A pool robot stands loose on a caddy's rails, and something must stop it from rolling off the front. Please design that stop, 4,000 a year.

Take the floor as z 0, the caddy's middle as x 0 and the robot's centre as y 0. The stop stands on the caddy's front tube, which is 25 mm in diameter, with its centre at y -240 and z 151. That tube is straight only between x -95 and 95. The robot's front rollers are soft foam, 110 mm across, centred at y -170 and z 218.5. The robot stands 27 mm off the caddy's middle, toward +x, so they cover x -130 to 3 and x 51 to 184. Staff lift the robot over the stop by hand, so it should be no higher than it must be. Allow 100 N forward from a wet robot when the caddy is jolted. Everything is outdoors and wet.

A plain hoop does this with one piece and no sharp end toward the foam. Its bar lies at z 213, close to the rollers' centre height, so a roller pushes against it and does not climb it. The bar's rear face is at y -234, 9 mm ahead of the foam.

The legs stand at x ±89. With a 12 mm tube their outer sides reach 95, just where the front tube stops being straight. They enter that tube by 6.5 mm and are welded round.

The 100 N acts 49.5 mm above the weld. The robot stands off the middle, so the legs do not share it equally. If one leg takes it all, that leg sees 4,950 N mm. A 12 x 1.5 tube has a section modulus of 116 mm³, which gives 43 MPa. Softened by the weld, 6063 still yields only at about 65 MPa, so the leg holds. Aluminium 6063 matches the tube it is welded to. It is bent soft to a 30 mm radius, aged, and powder-coated together with the frame.

The part in CadQuery (millimetres):

```python
"""Retaining loop."""

import cadquery as cq

RAIL_Z = 151
FRONT_Y = -240
KEEPER_D = 12
KEEPER_WALL = 1.5
KEEPER_X = 89
KEEPER_TOP = 213
KEEPER_R = 30

KEEPER_PATH = (
    cq.Workplane("XZ", origin=(0, FRONT_Y, 0))
    .moveTo(KEEPER_X, RAIL_Z + 6)
    .lineTo(KEEPER_X, KEEPER_TOP - KEEPER_R)
    .tangentArcPoint((KEEPER_X - KEEPER_R, KEEPER_TOP), relative=False)
    .lineTo(-KEEPER_X + KEEPER_R, KEEPER_TOP)
    .tangentArcPoint((-KEEPER_X, KEEPER_TOP - KEEPER_R), relative=False)
    .lineTo(-KEEPER_X, RAIL_Z + 6)
)

loop = (
    cq.Workplane("XY", origin=(KEEPER_X, FRONT_Y, RAIL_Z + 6))
    .circle(KEEPER_D / 2)
    .circle(KEEPER_D / 2 - KEEPER_WALL)
    .sweep(KEEPER_PATH)
)

result = loop
```
